The far end of a belt axis needs a housing in which the idler pulley can be moved to tension the belt. Datum: middle of the underside at the frame's end; x outward, y across, z up.

- Frame: 165 wide, 160 high, ridge 118 wide up to 166. M10 threads at y ±64, z 146 and ±55, 26; 8 mm dowels at ±60, 54. Its M8 T-slots, at y ±60 underneath and z 38 and 130 at the sides, must stay open to new nuts from this end.
- Pulley: 146 across, 84 wide. Its axle is 132 long, with ends flattened to 26 high, at z 81 and x 92, moving 10 in and 14 out.
- End plate: takes the belt's 14,000 N; M8 at ±56, z 54 and 107.
- Buffer plate: 126 x 40 x 8, centred at z 119; M6 at ±53, 109.
- On top: M6 on 29 x 96, centred at x 182.5; M6 for a switch bracket at x 81 and 110, y ±65.
- 300 a year.

Everything that has to slide here slides along x: the axle, the pulley and the T-nuts. An extrusion gives all those tracks at once, so the housing is a 207 length of 6063, milled at its ends and on top.

The six T-slots repeat the frame's, and nuts pass straight through. The chamber is 87 wide and 151 high, which clears the pulley by 1.5 a side. On either side it widens into a groove 26.6 high, which guides the axle's flats with 0.6 of play and keeps them from turning.

Moved fully out, the pulley's rim reaches x = 92 + 14 + 73 = 179, still 28 inside the end. The belt's pull presses the end plate onto the housing, and the housing onto the frame, so the screws only clamp.

The lower M10 heads are sunk 14, and the upper ones sit in open corners, all with the same 193 of grip. One dowel has a hole, the other a slot.

CAD program (CadQuery, mm):

```python
"""Idler housing."""

import math
import cadquery as cq

PITCH = {4: 0.7, 5: 0.8, 6: 1, 8: 1.25, 10: 1.5, 12: 1.75}
CORE = {4: 3.3, 5: 4.2, 6: 5, 8: 6.8, 10: 8.5, 12: 10.2}
CLEAR = {4: 4.5, 6: 6.6, 8: 9, 10: 11, 12: 13.5}
screw_thread = 14
top_thread = 13
plate_thread = 19
lead_in = 0.5
frame_l, frame_w = 1356, 165
frame_end, side = frame_l / 2, frame_w / 2
shoulder_z, ledge_z, ridge_z = 160, 162, 166
ledge_y, ridge_y = 64, 59
t_slot = (10.2, 6.5, 17, 8.5)  # mouth, lip, width and height of the room: DIN 508 M8 T-nuts and DIN 557 M10 square nuts
t_slot_zs = (38, 130)
floor_slot_y = 60  # two T-slots in the underside, 120 apart; their nuts slide in through the idler head
tie_places = [(64, 146), (55, 26)]  # y and z of the M10 screws that hold the housings
tie_grip = 193
tie_head_d = 17.5
dowel_d = 8
dowel_depth = 11
dowel_slot = 10
end_dowel = (60, 54)  # y and z of the dowels between frame and housings
axis_z = 81
idler_l = 207
idler_chamber = (87, 6, 157)  # width, floor and roof
corner_x, corner_z, corner_top = 184, 119, 155.5  # open corners round the heads of the upper housing screws
corner_ys = (73, 54)
end_plate_places = [(y, z) for y in (-56, 56) for z in (54, 107)]
bracket_xs, bracket_y, bracket_spot_d, bracket_spot = (81, 110), 65, 10, 7  # M6 threads for a switch bracket, from the frame's end
axle_end = 66
axle_flats = 26
axle_play = 0.6
buffer_plate_l = 126
buffer_plate_w = 40
buffer_plate_z = 119
buffer_screw_y = 53
buffer_screw_z = 109
buffer_recess, recess_play, recess_r = 9, 1, 6.5
strip_clamp_pattern = (29, 96)
strip_clamp_xs = (-frame_end - 171.5, frame_end + 182.5)
BOTH = (-1, 1)


def grid(dx, dy, x=0, y=0):
    """The four corners of a hole pattern."""
    return [(x + i * dx / 2, y + j * dy / 2) for i in BOTH for j in BOTH]


ties = [(s * y, z) for y, z in tie_places for s in BOTH]
end_dowels = [(s * end_dowel[0], end_dowel[1]) for s in BOTH]
buffer_screws = [(s * buffer_screw_y, buffer_screw_z) for s in BOTH]
idler_top_threads = grid(*strip_clamp_pattern, strip_clamp_xs[1] - frame_end)
bracket_threads = [(x, s * bracket_y) for x in bracket_xs for s in BOTH]


def holes(place, into, points, *steps):
    """Cutters for stepped holes, each step a diameter and a depth; into is 1 along the workplane's normal, -1 against it."""
    for d, depth in steps:
        place = place.pushPoints(points).circle(d / 2).extrude(into * depth)
    return place


def thread(d, depth):
    """The steps of a blind tapped hole."""
    return (d, depth), (CORE[d], depth + 3 * PITCH[d])


def outline(corners):
    """A sketch through corners (u, v) or (u, v, radius)."""
    points = [c[:2] for c in corners]
    sketch = cq.Sketch().polygon([*points, points[0]])
    for radius in sorted({c[2] for c in corners if len(c) > 2}):
        spots = [c[:2] for c in corners if radius in c[2:]]
        sketch = (
            sketch.reset()
            .vertices()
            .filter(lambda v: any(math.dist((v.X, v.Y), s) < 1e-4 for s in spots))
            .fillet(radius)
        )
    return sketch.reset()


def mirrored(half):
    """A whole outline from its right half."""
    return [*half, *[(-c[0], *c[1:]) for c in reversed(half)]]


def slot(at, along, size):
    """The corners of a T-slot in an edge that runs anticlockwise."""
    mouth, lip, width, height = size
    half = [(mouth / 2, 0, 0.8), (mouth / 2, lip, 0.5), (width / 2, lip, 0.5), (width / 2, lip + height, 0.8)]
    return [(at[0] - u * along[0] - v * along[1], at[1] - u * along[1] + v * along[0], *r) for u, v, *r in mirrored(half)]


def ridge(corner_r):
    """Shoulder, ledge and ridge, which frame and housings share."""
    return [(side, shoulder_z, corner_r), (ledge_y, shoulder_z, 0.5), (ledge_y, ledge_z, 0.8), (ridge_y, ledge_z, 0.5), (ridge_y, ridge_z, 0.8)]


# The idler housing as extruded: the frame's six T-slots run on, and the axle slides in two grooves.
half_w, floor, roof = idler_chamber[0] / 2, *idler_chamber[1:]
low, high, deep = axis_z - (axle_flats + axle_play) / 2, axis_z + (axle_flats + axle_play) / 2, axle_end + axle_play
body = outline(mirrored([
    *slot((floor_slot_y, 0), (1, 0), t_slot),
    (side, 0, 3),
    *slot((side, t_slot_zs[0]), (0, 1), t_slot),
    *slot((side, t_slot_zs[1]), (0, 1), t_slot),
    *ridge(4),
]))
chamber = outline(mirrored([(half_w, floor, 2), (half_w, low, 1), (deep, low, 0.8), (deep, high, 0.8), (half_w, high, 1), (half_w, roof, 2)]))

housing = (
    cq.Workplane("YZ").placeSketch(body).extrude(idler_l)
    .cut(cq.Workplane("YZ").placeSketch(chamber).extrude(idler_l))
    .cut(cq.Workplane("YZ").pushPoints(ties).circle(CLEAR[10] / 2).extrude(idler_l))
)

corner_mouth = [(side + 8, corner_z), (side + 8, ridge_z + 8), (ridge_y, ridge_z + 8)]
corner_steps = [(corner_x, [*corner_mouth, (ridge_y, corner_top, 4.5), (corner_ys[0], corner_top, 8), (corner_ys[0], corner_z, 4.5)]),
                (tie_grip, [*corner_mouth, (ridge_y, corner_top + 1, 1), (corner_ys[1], corner_top - 4, 4.5), (corner_ys[1], corner_z, 4.5)])]
for x, corners in corner_steps:
    for s in BOTH:
        corner = outline([(s * y, *rest) for y, *rest in corners[::s]])
        housing = housing.cut(cq.Workplane("YZ", origin=(x, 0, 0)).placeSketch(corner).extrude(idler_l - x))

# outer end
outer = cq.Workplane("YZ", origin=(idler_l, 0, 0))
housing = housing.cut(holes(outer, -1, [(y, z) for y, z in ties if z < axis_z], (tie_head_d, idler_l - tie_grip)))
housing = housing.cut(holes(outer, -1, end_plate_places, *thread(8, plate_thread)))

# top
top = cq.Workplane("XY", origin=(0, 0, ridge_z))
housing = housing.cut(holes(top, -1, idler_top_threads, *thread(6, top_thread)))
housing = housing.cut(holes(top, -1, bracket_threads, (bracket_spot_d, bracket_spot), (6, ridge_z - tie_places[0][1])))

# The loose side of two dowels: a hole that locates, and a slot that clocks.
inner = cq.Workplane("YZ")
housing = (
    housing
    .cut(holes(inner, 1, end_dowels, (dowel_d - 0.2, dowel_depth + 1)))
    .cut(holes(inner, 1, end_dowels[:1], (dowel_d, dowel_depth)))
    .cut(inner.pushPoints(end_dowels[:1]).circle(dowel_d / 2 + lead_in).extrude(lead_in, taper=45))
    .cut(inner.pushPoints(end_dowels[1:]).slot2D(dowel_slot, dowel_d).extrude(dowel_depth))
    .cut(inner.pushPoints(end_dowels[1:]).slot2D(dowel_slot + 2 * lead_in, dowel_d + 2 * lead_in).extrude(lead_in, taper=45))
)

# The recess for a buffer plate in the housing's inner face.
buffer_pocket = (
    cq.Workplane("YZ")
    .center(0, buffer_plate_z)
    .rect(buffer_plate_l + recess_play, buffer_plate_w + recess_play)
    .extrude(buffer_recess)
    .edges("|X")
    .fillet(recess_r)
)
housing = housing.cut(buffer_pocket)
housing = housing.cut(holes(cq.Workplane("YZ", origin=(buffer_recess, 0, 0)), 1, buffer_screws, *thread(6, screw_thread)))

result = housing
```
